Two gear pins in a steering servo each turn in a bearing at both ends, four in all, so 40,000 a year. Datum: the housing's face, with the gear on the upper side.
- Pin: hardened and ground, 2.47 mm, reaching 1.8 mm below the face, the last 0.3 mm of it chamfered. It enters from the gear's side, blind.
- Housing: aluminium, hole reamed to 4.00 mm for at least 1.8 mm, with free room beyond. Round it is at least 5.6 mm of flat seat.
- The gear or its shim, 5 mm across, runs 0.3 mm above the housing's face and pushes lightly against the bearing.
- Load: up to 250 N across the pin at stall, a third of that for long periods; up to about 1,700 rpm unloaded.
- Play adds directly to the steering's free play: aim for 0.01 to 0.03 mm.
- Greased once, for life.

A slow, greased pin under 250 N suits a plain bearing. Short of its chamfer, the pin bears on 1.5 mm of the bore's length. On 2.47 x 1.5 mm the pressure is 67 MPa at stall and 22 MPa for long periods, which phosphor bronze takes.

The bush is turned from bar, flange first. Its body is 4.02 mm, a 0.02 mm press in the housing, and 1.6 long, so that it ends within the reamed length. A chamfer at its foot starts it straight.

The flange, 5.4 x 0.3 mm, fills the space up to the gear and takes the end thrust, so steel never rubs on aluminium. A 0.3 mm countersink on that side catches the pin.

The bore is 2.48 mm. Pressing would close it, so the bush goes in on a sizing mandrel that keeps it to size.

The part in build123d (millimetres):

```python
"""Pin bush. The flange lies above z = 0 and takes the gear's end thrust; the pin enters on that side."""

from build123d import *

LEAD_IN = 0.3
BUSH_SEAT_D, BUSH_L, BUSH_BORE_D = 4, 1.6, 2.48  # pressed in on a sizing mandrel, which keeps the bore at H7; a close running fit, as its play adds to the backlash
BUSH_FLANGE_D = 5.4
BUSH_FLANGE_T = 0.3
PRESS = 0.02  # interference on the diameter
STUB_CHAMFER = 0.15
ON_BASE = (Align.CENTER, Align.CENTER, Align.MIN)
UNDER = (Align.CENTER, Align.CENTER, Align.MAX)

with BuildPart() as bush:
    Cylinder((BUSH_SEAT_D + PRESS) / 2, BUSH_L, align=UNDER)
    chamfer(bush.edges().group_by(Axis.Z)[0], STUB_CHAMFER)
    Cylinder(BUSH_FLANGE_D / 2, BUSH_FLANGE_T, align=ON_BASE)
    with Locations((0, 0, BUSH_FLANGE_T)):
        CounterSinkHole(BUSH_BORE_D / 2, BUSH_BORE_D / 2 + LEAD_IN, counter_sink_angle=90)

result = bush.part
```
